Side cover beside the right polishing head of a floor robot, ahead of the wheel cover. Distances: ahead of the drive axle, out from the centre plane, up from the floor.

- Fixed to a steel sheet, outer face 294 out, with 4.5 mm holes at 345 ahead, 250 high; 240, 265; and 135, 245. Screws come from inside.
- The wheel cover begins 84 ahead. Its face there is 329 out and 258 high at the top.
- The head's round guard reaches 294 out at 243 ahead, and rises to 140 high.
- Pad sets, 54 mm tall, are slid in from the side below the fender.
- The body's curve behind it is about 300 out at 250 high.
- Limit: 350 out.
- Knocks, agent splashes. 1,000 a year.

Pads must go in underneath, so the fender is an arch: its lower edge is about 103 mm above the floor beside the head, well over a 54 mm pad set. Under the arch the surface steps back toward the body, yet its inside still clears the raised guard by some 20 mm.

It is injection-moulded ABS, 3.5 mm thick, drawn outward. The rim slopes by 14 degrees and the outer edge has a 10 mm radius, which suits both the mould and passing trolleys. The inside of the arch's deeper step is rounded too, by 3 mm, which helps the melt round the corner and guards against cracks. The step's outer edge is still drawn sharp, which leaves the wall about 5 mm thick along it. Before the mould is made, that edge needs a 5.5 mm radius, which brings the wall there back to about 3.5 mm; farther ahead, where the step gets too shallow for it, the radius runs out.

Three cored bosses reach in to the steel sheet and take thread-forming screws from behind; no screw shows on the face. But the bosses' own walls grow to as much as 3.4 mm at their feet, where 60% of the 3.5 mm wall, or 2.1 mm, is usual. If they stood straight on the wall, a circle of 4.3 mm would fit into the section where they meet it, and sink marks would show outside. So the inside of the wall has a groove round each foot, 1 mm deep and about 2.5 mm wide, and the boss's core goes 1 mm deeper as well. That brings the circle down to 3.7 mm, just under the 3.8 mm of a boss with the usual wall. The price is that only 2.5 mm of the wall is left in the groove and under the core. Toward the wheel the edge stops 0.4 mm short of the seam, and the face dips by 1.4 mm as it gets there. The upper inner edge follows the body's curve, 1 mm from its cover at the closest.

CAD program (FreeCAD, mm):

```python
"""Fender right."""

import math
import FreeCAD as App
import Part
from FreeCAD import Vector

GAP = 1.2  # seams
CORNER_R = 2
SHUT_OFF = math.tan(math.radians(5))  # an edge along which the mould's halves close on each other leans so
WAIST = -165  # y of the body's widest line
BODY = ((100, 308, -586, 212, 2.1, 4.5, 2.7),  # z, half width, front, rear, fullness of the nose, the cheeks and the back
        (420, 283, -571, 232, 2.2, 3.45, 2.7),
        (740, 243, -499, 198, 2.55, 2.55, 2.35),
        (1060, 210, -335, 120, 2.15, 2.15, 2.25))
CHIN_Z = 112
SKIRT_Z = 190
FENDER_FACE = ((-470, 290), (-330, 321), (-130, 330), (80, 329))  # y, x
FENDER_LEAN, FENDER_WALL, FENDER_SEAM, FENDER_ROOT = 0.04, 3.5, -84, 283
SEAM_BEVEL = (12, 1.4)  # the fender dips toward its seam: width, depth
FENDER_TOP = ((41, 36, 58), (75, 110, 58), (-152, 321, 85))  # corners (y, z, radius), from the wheel forward
FENDER_NOSE = ((-410, 317, 106), (-461, 50, 24))
ARCH = ((-24, 36), (-203, 206), (-420, 194))
WHEEL_COVER = (*FENDER_TOP, (-300, FENDER_TOP[-1][1], 25), (-300, ARCH[1][1], 25), (*ARCH[1], 40), (*ARCH[0], 45))
ARCH_DEPTH = ((-350, -1), (-230, 13), (-100, 41))  # y, depth of the apron under the arch
APRON_EDGE = ((-480, 113), (-390, 111), (-243, 103), (-100, 87))
SILL_X = 294
FENDER_SCREWS = ((-345, 250), (-240, 265), (-135, 245))
TAPPING_PILOT, BOSS_D = 3.4, 9  # for 4.2 thread-forming screws
FOOT_GROOVE = (3, 1)  # sunk into the wall round a boss's foot and under its core, against sink marks: width before drafts, depth
SIDE = (-80, 70)  # bearings from +x


def through(table, u):
    """The other columns of a table at u, on the curve through its rows, which runs on straight past the ends."""
    curve = lambda u: [sum(r[c] * math.prod((u - o[0]) / (r[0] - o[0]) for o in table if o is not r) for r in table) for c in range(1, len(table[0]))]
    end = min(max(u, table[0][0]), table[-1][0])
    return [v + (w - v) * (u - end) for v, w in zip(curve(end), curve(end + 1))] if u != end else curve(u)


def level(line, y):
    return through(line, y)[0]


def steps(a, b, count):
    return [a + (b - a) * k / count for k in range(count + 1)]


def bare(angle, z):
    """x and y of the body's surface at a bearing and height."""
    half, front, rear, p, q, n = through(BODY, max(z, 40))
    c, s, r = math.cos(angle), math.sin(angle), 1.0
    p, q, depth = (n, n, rear - WAIST) if s > 0 else (p, q, WAIST - front)
    for _ in range(8):
        a, b = abs(r * c) ** p, abs(r * s) ** q
        r -= r * (a + b - 1) / (p * a + q * b)
    return half * r * c, WAIST + depth * r * s


def skin(angle, z, inset=0.0):
    (x, y), (x0, y0), (x1, y1), (xu, yu) = bare(angle, z), bare(angle - 0.002, z), bare(angle + 0.002, z), bare(angle, z + 1)
    nx, ny = (v / math.hypot(y1 - y0, x1 - x0) for v in (y1 - y0, x0 - x1))
    inset *= math.hypot(1, (xu - x) * nx + (yu - y) * ny)
    return x - inset * nx, y - inset * ny, z


def curve(points):
    spline = Part.BSplineCurve()
    spline.interpolate(Points=points, Parameters=[float(k) for k in range(len(points))])
    return spline.toShape()


def loft(wires):
    """A smooth solid through closed wires."""
    return Part.makeLoft(wires, True, False, False, 8)


def hull(inset):
    """The left side of the body, smaller all round by inset."""
    sections = []
    for z in steps(70, 1070, 6):
        points = [Vector(*skin(math.radians(angle), z, inset)) for angle in steps(*SIDE, 26)]
        sections.append(Part.Wire([curve(points), Part.makeLine(points[-1], points[0])]))
    return loft(sections)


def corner(before, at, after):
    """The arc that rounds a corner (u, v, radius), as a function: its point at t, from 0 to 1, with the outline grown by grow."""
    a, b = math.atan2(at[1] - before[1], at[0] - before[0]), math.atan2(after[1] - at[1], after[0] - at[0])
    sweep = (b - a + math.pi) % (2 * math.pi) - math.pi
    radius = at[2]
    back = radius * math.tan(abs(sweep) / 2)
    start = (at[0] - back * math.cos(a), at[1] - back * math.sin(a))
    radius = math.copysign(radius, sweep)
    return lambda t, grow=0.0: (start[0] - radius * math.sin(a) + (radius + grow) * math.sin(a + sweep * t), start[1] + radius * math.cos(a) - (radius + grow) * math.cos(a + sweep * t))


def arcs(corners):
    return [corner(corners[k - 1], c, corners[(k + 1) % len(corners)]) for k, c in enumerate(corners)]


def along(line, y0, y1):
    return [(y, level(line, y)) for y in steps(y0, y1, 14)]


def facing(face):
    """The x of a face's outward normal at its middle."""
    u0, u1, v0, v1 = face.ParameterRange
    return face.normalAt((u0 + u1) / 2, (v0 + v1) / 2).x


def blended(body, cutter, radius):
    """A drafted prism less a cutter that takes its inner end, with the edges of the cut rounded."""
    rest = body.cut(cutter).Solids[0]
    # every other edge touches the prism's outer end at x = 340
    return rest.makeFillet(radius, [e for e in rest.Edges if all(v.X < 339 for v in e.Vertexes)])


def rounding(body, edges):
    """What rounding a run of a body's edges takes off it: a strip whose sides run out a little beyond the two faces."""
    path, radius, beyond, sections = Part.Wire(Part.sortEdges(edges)[0]), 1.5 * CORNER_R, 0.2, []
    points = path.discretize(Number=round(path.Length / 12) + 1)
    for k, at in enumerate(points):
        way = points[min(k + 1, len(points) - 1)] - points[max(k - 1, 0)]
        edge = min(edges, key=lambda e: e.distToShape(Part.Vertex(at))[0])
        sides = [face for face in body.Faces if any(edge.isSame(e) for e in face.Edges)]
        a, b = [face.normalAt(*face.Surface.parameter(at)) for face in sides]
        if a.cross(b).dot(way) <= 0:
            a, b = b, a
        out = (a + b) * (1 / (1 + a.dot(b)))
        centre = at - out * (radius - beyond)
        p, q, tip = centre + a * radius, centre + b * radius, at + out * (3 * beyond)
        middle = centre + out * (radius / out.Length)
        sections.append(Part.Wire([Part.Arc(p, middle, q).toShape(), Part.makeLine(q, tip), Part.makeLine(tip, p)]))
    return loft(sections)


def peg(at, way, d, length, draft):
    """A round post or hole from a point, wider by its draft as it goes."""
    return Part.makeCone(d / 2, d / 2 + length * math.tan(math.radians(draft)), length, at, way)


def boss(at, way, length):
    """A boss for a thread-forming screw whose end lies at a point; it is cored down to the wall that it stands on."""
    return peg(at, way, BOSS_D, length, 0.7).cut(peg(at - way, way, TAPPING_PILOT, length + 2, -0.5))


def fender_x(y, z):
    return level(FENDER_FACE, y) - FENDER_LEAN * (z - CHIN_Z)


def cheek(inset, sink=lambda y, z: 0):
    """A solid whose outer face is the fenders' crown, sunk by inset and by sink(y, z)."""
    wires = []
    for z in steps(-30, 370, 2):
        face = [Vector(fender_x(y, z) - inset - sink(y, z), y, z) for y in steps(-510, 110, 7)]
        a, b = Vector(180, face[0].y, z), Vector(180, face[-1].y, z)
        wires.append(Part.Wire([curve(face), Part.makeLine(face[-1], b), Part.makeLine(b, a), Part.makeLine(a, face[0])]))
    return loft(wires)


def drafted(corners, grow, draft):
    """A prism along x whose outline is corners at the fenders' crown, grown by grow, and wider by draft toward the body."""
    rings = []
    for x in (250, 340):
        bends, out = arcs(corners), grow + (322 - x) * math.tan(math.radians(draft))
        ring = []
        for a, b in zip(bends, bends[1:] + bends[:1]):
            ring.append(Part.Arc(*[Vector(x, *a(t, out)) for t in (0, 0.5, 1)]).toShape())
            ring.append(Part.makeLine(Vector(x, *a(1, out)), Vector(x, *b(0, out))))
        rings.append(ring)
    faces = [Part.makeRuledSurface(a, b) for a, b in zip(*rings)]
    faces += [Part.Face(Part.Wire(ring)) for ring in rings]
    return Part.Solid(Part.Shell(faces))


def pod(corners, inset):
    """A fender's or wheel cover's body: a crowned face with a drafted rim and a round edge."""
    body = drafted(corners, 1 - 1.03 * inset, 14).common(cheek(inset)).Solids[0]
    crown = max(body.Faces, key=facing)
    return body.makeFillet(10 - inset, crown.Edges)


def fender_form(inset):
    (y0, z0), peak, front = ARCH
    corners = [(y0 + 30, z0 - 28.5, 24), (*peak, 40), (*front, 24), (front[0], z0 - 28.5, 24)]
    apron = cheek(1.03 * inset, lambda y, z: level(ARCH_DEPTH, y) * (1.45 - z / 220) - 0.6)
    return pod([*FENDER_TOP, *FENDER_NOSE], inset).cut(blended(drafted(corners, 1.03 * inset - 1, -14), apron, CORNER_R + inset)).Solids[0]


def inboard():
    """Where the fenders end toward the body."""
    step = lambda x: (x, SKIRT_Z - 3 + SHUT_OFF * abs(x - FENDER_ROOT))
    prisms = []
    for a, b in ((FENDER_ROOT, 400), (0, FENDER_ROOT)):
        points = [Vector(x, -405, z) for x, z in ((a, 0), (b, 0), step(b), step(a), (a, 0))]
        prisms.append(Part.Face(Part.makePolygon(points)).extrude(Vector(0, 605, 0)))
    outside, inside = prisms
    return hull(-1.0).cut(outside).fuse(inside).removeSplitter()


def under_apron():
    """Below the fender's edge, as far back as the slope of the arch."""
    half = 450
    edge = [Vector(-half, *p) for p in along(APRON_EDGE, -520, -60)]
    spline = Part.BSplineCurve()
    spline.interpolate(edge)
    below = Part.makePolygon([edge[-1], Vector(-half, -60, -50), Vector(-half, -520, -50), edge[0]])
    profile = Part.Face(Part.Wire([spline.toShape(), *below.Edges]))
    return profile.extrude(Vector(2 * half, 0, 0)).cut(drafted(WHEEL_COVER, 0.8, 14))


def seam_bevel():
    width, depth = SEAM_BEVEL
    rows = ((FENDER_SEAM - 1.5 * width, -depth / 2), (FENDER_SEAM + width / 2, 1.5 * depth), (FENDER_SEAM + width / 2, -5))
    return loft([Part.makePolygon([Vector(fender_x(y, z) - sunk, y, z) for y, sunk in rows + rows[:1]]) for z in (60, 320)])


def make_fender_left():
    way = Vector(1, 0, 0)
    feet = [Vector(SILL_X, y, z) for y, z in FENDER_SCREWS]
    room = fender_form(FENDER_WALL)
    crown = max(room.Faces, key=lambda face: face.Area * facing(face))
    arch = [edge for edge in crown.Edges if ARCH_DEPTH[1][0] < edge.CenterOfMass.y < FENDER_SEAM and edge.CenterOfMass.z < ARCH[1][1] + 10]  # where its step is deeper than the wall
    width, depth = FOOT_GROOVE
    floor = cheek(FENDER_WALL - depth)
    grooves = [peg(at, way, BOSS_D + 2 * width, 50, -0.5).common(floor) for at in feet]

    fender = fender_form(0).cut(room.fuse(grooves).cut(rounding(room, arch)))
    back = FENDER_SEAM - GAP / 3
    fender = fender.cut(Part.makeBox(400, 200 - back, 450, Vector(0, back, -50)))
    fender = fender.cut(under_apron())
    fender = fender.cut(seam_bevel())
    fender = fender.cut(inboard())

    # the bosses end within the wall
    within = cheek(1)
    posts = [boss(at, way, 50).common(within) for at in feet]
    return fender.fuse(posts).Solids[0]


result = make_fender_left().mirror(Vector(0, 0, 0), Vector(1, 0, 0))
Part.show(result)
```
